We need 5,400 of these a year, eighteen for each robot rail. A pair on every cross sleeper holds up a sheet-metal trough in which an energy chain lies.

Measure from the rail's centreline and the sleeper's top. The trough is 176 mm wide and its underside lies 165 mm up. On each side it has holes for M6 screws 73 mm out and 40 mm either way along the rail. Where two troughs butt over a sleeper, each gets one of those screws. The sleeper offers one M8 thread, 121 mm out.

Each stand carries up to 100 N downward. At the chain's fixed end it also takes 100 N along the rail. A guard on the carriage passes 117 mm out, from 77 mm above the sleeper upward. The floor is a dusty welding shop.

With 5,400 a year and only two levels to join, a strip bent to a Z does the job in one blank and two bends. I cut it from 4.76 mm S235 and powder coat it.

The upper flange points inward under the trough and the lower one outward to the sleeper's thread, where a driver reaches it from above. The web's outer face is 100 mm out, so the guard clears it by 17 mm. The strip is 110 mm wide, which leaves 15 mm from the middle of each M6 thread to the edge. Those threads are tapped straight into the sheet: 4.76 mm holds nearly five turns, so no nuts are needed under the trough.

The web has a 60 x 95 mm window. Its two legs, 25 mm wide each, see 100 N at 24 mm: 2,400 / (50 × 4.76² / 6) = 13 MPa.

CAD program (CadQuery, mm):

```python
"""Trough stand. Z = 0 is the sleeper's underside, so heights here are 19.05 mm (SLAB) more than those from the sleeper's top."""

import cadquery as cq

CLEAR = {3: 3.4, 4: 4.5, 5: 5.5, 6: 6.6, 8: 9, 10: 11, 12: 13.5, 16: 18}
STOUT = 4.76
SLAB = 19.05
TROUGH_W = 176
TROUGH_Z = 184
TROUGH_SCREW_X = 40
STAND_L, STAND_Y, STAND_FLANGE = 110, 95, 40

TROUGH_MIDDLE = [(x, TROUGH_W / 2 - 15) for x in (-TROUGH_SCREW_X, TROUGH_SCREW_X)]
STAND_SCREW = [(0, STAND_Y + STAND_FLANGE - 14)]


def bend(y, z):
    return cq.selectors.NearestToPointSelector((0, y, z))


under = TROUGH_Z - STOUT
zed = (
    cq.Workplane("YZ")
    .polyline([
        (STAND_Y - STAND_FLANGE, under),
        (STAND_Y, under),
        (STAND_Y, SLAB),
        (STAND_Y + STAND_FLANGE, SLAB),
        (STAND_Y + STAND_FLANGE, SLAB + STOUT),
        (STAND_Y + STOUT, SLAB + STOUT),
        (STAND_Y + STOUT, TROUGH_Z),
        (STAND_Y - STAND_FLANGE, TROUGH_Z),
    ])
    .close()
    .extrude(STAND_L / 2, both=True)
    .edges(bend(STAND_Y, under) + bend(STAND_Y + STOUT, SLAB + STOUT))
    .fillet(STOUT)
    .edges(bend(STAND_Y + STOUT, TROUGH_Z) + bend(STAND_Y, SLAB))
    .fillet(2 * STOUT)
)

window = (
    cq.Workplane("XY", origin=(0, STAND_Y, (SLAB + TROUGH_Z) / 2))
    .box(60, STOUT, TROUGH_Z - SLAB - 2 * 35, centered=(True, False, True))
    .edges("|Y")
    .fillet(15)
)
stand_screw = cq.Workplane("XY", origin=(0, 0, SLAB)).pushPoints(STAND_SCREW).circle(CLEAR[8] / 2).extrude(STOUT)
trough_screws = cq.Workplane("XY", origin=(0, 0, under)).pushPoints(TROUGH_MIDDLE).circle(6 / 2).extrude(STOUT)

result = zed.cut(window).cut(stand_screw).cut(trough_screws)
```
